Bare 240 V heater posts under a diffusion pump must be shut off from below by a cover that also carries a blanket of ceramic fibre, 156 mm across and 10 mm thick, and comes off with hand tools when the heater is changed. Heights count from the foot of the pump's skirt, which is 224 mm inside: four M8 studs on a 104 mm circle end at 2 mm and carry nuts whose undersides, at 13.25 mm, are the upper stop, with 6.8 mm nuts to follow below. The two posts end at 10.75 mm, 82.6 mm from the axis, a terminal panel near the skirt ends at 4 mm and a drain sump at 7 mm; nothing may stand below the foot, and 300 are needed a year.

The fixing wants the cover high and the live posts want it low, so it has two levels. The centre, flat to about 63 mm radius, lies against the upper nuts at 13.25 mm. The lower nuts then end at 5.45 mm, above the foot. A flat disc at that height would strike the posts, which end at 10.75 mm.

Between 63 and 73 mm radius the sheet drops 10 mm. The top of the rim lies at 3.25 mm, which is 7.5 mm under the posts and 0.75 mm under the terminal panel.

The cover is 222 mm across and leaves 1 mm a side in the skirt. It slips in easily, and no finger gets past.

It carries little more than the blanket, so 1 mm of 304 is enough, and it needs no paint beside the heater. At 300 a year a spinning chuck costs less than a press tool. The corners have a 3 mm radius on the chuck, and there is a 10 mm centre hole. The four 9 mm stud holes are drilled afterwards.

The part in FreeCAD (millimetres):

```python
"""Bottom cover, way up as fitted; z = 0 is the underside of its centre, 12.25 mm above the skirt's foot."""

import math

import FreeCAD as App
import Part
from FreeCAD import Vector

SHEET = 1
BODY_R = 114
SKIRT_T = 2
SPIN_R = 3
SPIN_HOLE = 10
HEATER_R = 82
HEATER_BEND = 10
STUDS = 4
STUD_PCD = 2 * (HEATER_R - 3 * HEATER_BEND)
STACK_HOLE = 9
BOTTOM_COVER = [(SPIN_HOLE / 2, 0), (63, 0), (73, -10), (BODY_R - SKIRT_T - 1, -10)]


def bolt_circle(pcd, count):
    """Holes that straddle the centre lines."""
    angles = [math.radians((360 * i + 180) / count) for i in range(count)]
    return [Vector(pcd / 2 * math.cos(a), pcd / 2 * math.sin(a), 0) for a in angles]


def left(direction):
    """Unit normal to the left of a direction in the XZ plane."""
    return direction.cross(Vector(0, 1, 0)).normalize()


def rounded(points):
    """Lines joined by arcs, from the ends, tangent points and arc midpoints."""
    edges = [Part.makeLine(points[0], points[1])]
    for i in range(1, len(points) - 1, 3):
        edges.append(Part.Arc(*points[i:i + 3]).toShape())
        edges.append(Part.makeLine(points[i + 2], points[i + 3]))
    return edges


def spun(profile, t=SHEET):
    """Section of a spinning, from its inside profile."""
    corners = [Vector(x, 0, z) for x, z in profile]
    inside = [corners[0]]
    normals = [left(corners[1] - corners[0])]
    for before, corner, after in zip(corners, corners[1:], corners[2:]):
        u = (corner - before).normalize()
        v = (after - corner).normalize()
        half = u.getAngle(v) / 2
        setback = SPIN_R * math.tan(half)
        middle = corner + (v - u).normalize() * (SPIN_R / math.cos(half) - SPIN_R)
        inside += [corner - u * setback, middle, corner + v * setback]
        normals += [left(u), left(u + v), left(v)]
    inside.append(corners[-1])
    normals.append(left(corners[-1] - corners[-2]))

    outside = [p + n * t for p, n in zip(inside, normals)]
    edges = rounded(inside)
    edges.append(Part.makeLine(inside[-1], outside[-1]))
    edges += rounded(outside[::-1])
    edges.append(Part.makeLine(outside[0], inside[0]))
    return Part.Face(Part.Wire(edges))


part = spun(BOTTOM_COVER).revolve(Vector(0, 0, 0), Vector(0, 0, 1), 360)
for centre in bolt_circle(STUD_PCD, STUDS):
    part = part.cut(Part.makeCylinder(STACK_HOLE / 2, 3 * SHEET, centre - Vector(0, 0, SHEET)))

result = part
Part.show(result)
```
